- Carries one line of a data plug from the jack's spring wire to a circuit board: 1 A at 50 °C, 750 matings.
- Eight per plug, side by side at 1.02 mm pitch: 2.4 million a year.
- Datum: middle of the contact edge, which the jack's wire rubs along.
- Plastic holder: groove 0.56 mm wide and 5.9 mm long, with its floor 0.35 mm above the contact edge. A slot 0.4 mm wide and 0.91 mm long, measured along the blade, leads from the floor through the holder to the board's hole.
- Board: near face 1.55 mm above the contact edge, 1.6 mm thick, plated holes of 0.8 mm. Where a hole sits along the blade is free, but neighbouring holes need room for their pads.
- Must be fixed to the board without solder.

At 2.4 million a year the blade should be a flat blank with no bends. It is stamped from 0.35 mm phosphor bronze, which springs and conducts, and plated with gold over nickel for the rubbing edge.

The bar is 4.7 mm long and 0.35 mm high, so its back lies on the groove's floor. Its contact corners are rounded at 0.3 mm.

The stem sits 0.55 mm off the middle. Every other blade is turned round, so neighbouring holes are 1.5 mm apart instead of 1.02 mm. That leaves 0.7 mm between their edges, where a straight row would leave 0.22 mm and no room for pads. One shape serves all eight places.

The tail has an eye, and its two legs close as it is pressed in. It is 0.86 mm wide, or 0.93 mm across its corners, in a 0.8 mm hole. The narrow tip leads it in.

The model, in CadQuery:

```python
"""Contact blade."""

import cadquery as cq

EDGE = 0.3
CONTACT_Z = 0.55
GROOVE_H = 0.9
STRIP_T = 0.35
BLADE_L = 4.7
STAGGER = 0.55
BOARD_Z = 2.1
TAIL, EYE = [(0.35, 0), (0.43, 0.6), (0.43, 1.0), (0.35, 1.6), (0.15, 2.1)], [(0.07, 0.05), (0.15, 0.6), (0.15, 1.0), (0.07, 1.55)]


def symmetric(*half):
    return [*half, *[(-u, v) for u, v in half[::-1]]]


def blade_outlines():
    """A contact bar on an off-centre stem, and the eye of its tail. Every other blade is turned round, so that the stems don't face each other."""
    end, bar = BLADE_L / 2, GROOVE_H - CONTACT_Z
    tail, eye = [[(STAGGER + u, BOARD_Z - CONTACT_Z + v) for u, v in symmetric(*half)] for half in (TAIL, EYE)]
    stem = TAIL[1][0]
    return [(-end, bar), (-end, 0), (end, 0), (end, bar), (STAGGER + stem, bar), *tail, (STAGGER - stem, bar)], eye


def contact(outline, eye):
    return (
        cq.Workplane("XY", origin=(0, 0, -STRIP_T / 2))
        .polyline(outline).close()
        .polyline(eye).close()
        .extrude(STRIP_T)
        .edges("|Z").edges("<Y")
        .fillet(EDGE)
    )


result = contact(*blade_outlines())
```
